We need the disc that joins a flooded outrunner's magnet ring to its shaft, in a scooter thruster turning at 3,800 rpm in sea water. Call the side facing the stator 0. The magnet ring is a steel tube, 45 mm inside and 48 mm outside, and it overlaps the disc from 0 to 3 mm.

The stainless shaft has a knurled seat of 6.025 mm from 0 to 14 mm, with an 8 mm collar behind it at 0. The propeller's hub is clamped against this part at 15 mm by a nut on the shaft. A cover is fixed to the front with two M3 screws on a 16 mm radius, each reaching 4 mm in, and centres on a 14 mm diameter. Torque is 0.72 N·m, 1.1 at peak. Water must be able to pass through to cool the windings. Make 20,000 a year.

At 3,800 rpm the magnet ring has to run true to the shaft, so its seat and the bore are turned in one chucking, with the part held on its finished hub. I use 6061-T6, anodised.

The disc is 4 mm thick, which gives the cover's screws 4 mm of thread. Its 44.94 mm seat is 3 mm long and ends at a 1 mm rim of 48 mm diameter, which stops the ring squarely. The bond there carries 1100 / 22.5 / (π × 45 × 3) = 0.12 MPa at peak torque.

A 14 mm hub runs forward to 15 mm. It gives the press fit nearly 14 mm of length, centres the cover, and passes the nut's clamping force from propeller to shaft collar without bending the disc. The bore is 6 mm, so the knurled seat has 0.025 mm of interference. The knurl cuts through the anodising, and bare aluminium against stainless steel corrodes fast in sea water, so the shaft is pressed in with retaining compound, which fills the joint and keeps the water out. For the same reason the cover's screws need a nylon coat all round their thread. Four 6 mm holes on the screws' circle let the water through.

The part in CadQuery (millimetres):

```python
"""Rotor plate. The side facing the stator, the brief's 0, lies at z = 26 here; z points forward."""

import cadquery as cq

ROTOR_D = 48
ROTOR_BORE = 45
PLATE_Z, PLATE_T, PLATE_HUB_D, PLATE_HUB_Z, DOME_SCREW_R = 26, 4, 14, 41, 16
SHAFT_D = 6


def chamfered(r, z, way, size=0.4, up=1):
    """The two corners of a chamfer at (r, z), which cuts toward way in r and toward up in z."""
    return [(r + way * size, z), (r, z + up * size)]


top, seat_r = PLATE_Z + PLATE_T, ROTOR_BORE / 2 - 0.03
profile = [
    *chamfered(SHAFT_D / 2, PLATE_Z, 1)[::-1],
    *chamfered(seat_r, PLATE_Z, -1),
    (seat_r, top - 1),
    (ROTOR_D / 2, top - 1),
    *chamfered(ROTOR_D / 2, top, -1, up=-1)[::-1],
    (PLATE_HUB_D / 2, top),
    *chamfered(PLATE_HUB_D / 2, PLATE_HUB_Z, -1, up=-1)[::-1],
    *chamfered(SHAFT_D / 2, PLATE_HUB_Z, 1, up=-1),
]
plate = cq.Workplane("XZ").polyline(profile).close().revolve(360, (0, 0), (0, 1))

base = cq.Workplane("XY", origin=(0, 0, PLATE_Z))
plate = plate.cut(base.polarArray(DOME_SCREW_R, 0, 360, 2).circle(3 / 2).extrude(PLATE_T))
for start in (60, 120):  # water flushes the motor through these
    plate = plate.cut(base.polarArray(DOME_SCREW_R, start, 360, 2).circle(6 / 2).extrude(PLATE_T))

result = plate
```
